- Covers two live weld terminals at the back of a machine and grips the supply cables. 30 a year.
- Datum: midway between the terminals, on the front face of the insulating block that holds them; x across, y up.
- Block: 112 mm wide, from y −36 to 31, with M4 threads 12.5 mm deep at (0, 24) and (0, −29).
- Terminals at x ±29. Their lugs, bolts and washers lie in rooms 46 x 52 mm and stand up to 6.5 mm out of the face.
- Cables are 10 mm across, with axes in the face. Two leave upward at x ±41 and must lie free. Two supply cables leave downward at x ±17 and must be held against a tug. The block's grooves for them are 4.5 mm deep.
- Electrical: 4 V, pulses to 2.4 kA.
- Removed with a hex key.

The cover must insulate, give a little as it grips, and be cheap at 30 a year. Acetal milled from plate does that with no mould.

It matches the block, 112 x 67 mm, and is 11 mm thick. Two rooms, each 46 x 52 mm and 8.5 mm deep, pass the bolt heads with 2 mm to spare and leave a 2.5 mm skin over live metal.

The upward ways are 11 mm wide and 5.5 mm deep, so those cables lie free. The downward grooves are only 4.5 mm deep. With the block's 4.5 mm they close to 9 mm on a 10 mm cable, and the 1 mm of squeeze takes a tug before the lugs do.

A 12 mm web between the rooms carries both M4 screws. Their heads sink 6 mm, and the screws reach 11 mm into the block. The web also parts the two poles.

The part in build123d (millimetres):

```python
"""Terminal cover."""

import math
from build123d import *

POCKET_R = 5.5
LEAD_X, LEAD_D, LEAD_GRIP = 41, 10, 1  # the upward cables' distance from the middle, a cable's diameter, and how far a supply cable is squeezed
TERMINAL_LUGS = 24
BOX_W = 112
BOX_UP = 31
BOX_DOWN = 36
BOX_ROOM = (46, 52)
BOX_LID_T = 11
BOX_LID_SKIN = 2.5
BOX_LID_BOLTS = (-29, 24)
CLEAR = {3: 3.4, 4: 4.5, 5: 5.5, 6: 6.6, 8: 9}
SINK_D = {3: 6, 4: 8, 5: 9.5, 6: 11}
HEAD_SINK = 6
Z = Vector(0, 0, 1)
UP = (Align.CENTER, Align.CENTER, Align.MIN)
CUT = Mode.SUBTRACT


def toward(at, way, x_dir=None):
    """A place whose z points along way."""
    return Plane(origin=at, x_dir=x_dir, z_dir=way).location


POLES = [(k * (LEAD_X - TERMINAL_LUGS / 2), 0) for k in (1, -1)]  # the middles of the two terminals


def slab(w, d, h, at=(0, 0, 0), r=0, mode=Mode.ADD):
    """A rectangle round at, extruded upward."""
    with BuildSketch(Plane(origin=at)) as plan:
        RectangleRounded(w, d, r) if r else Rectangle(w, d)
    extrude(plan.sketch, h, mode=mode)


def drill(places, way, d, deep, mode=CUT):
    with Locations(*[toward(p, way) for p in places]):
        Cylinder(d / 2, deep, align=UP, mode=mode)


def counterbore(places, way, m, thick, sink):
    drill(places, way, CLEAR[m], thick)
    drill(places, way, SINK_D[m], sink)


def terminal_rooms(z, deep):
    """A room for each pole in the face at z, with a way for its lead above and a groove that grips its supply cable below."""
    way = math.copysign(1, deep)
    for x, _ in POLES:
        out = math.copysign(TERMINAL_LUGS / 2, x)
        slab(*BOX_ROOM, deep, (x, 0, z), POCKET_R, CUT)
        slab(LEAD_D + 1, BOX_UP, way * (LEAD_D + 1) / 2, (x + out, BOX_UP / 2, z), mode=CUT)
        slab(LEAD_D + 1, BOX_DOWN, way * (LEAD_D - LEAD_GRIP) / 2, (x - out, -BOX_DOWN / 2, z), mode=CUT)


with BuildPart() as cover:
    slab(BOX_W, BOX_UP + BOX_DOWN, BOX_LID_T, (0, (BOX_UP - BOX_DOWN) / 2, 0), 3)
    terminal_rooms(0, BOX_LID_T - BOX_LID_SKIN)
    counterbore([(0, y, BOX_LID_T) for y in BOX_LID_BOLTS], -Z, 4, BOX_LID_T, HEAD_SINK)

result = cover.part
```
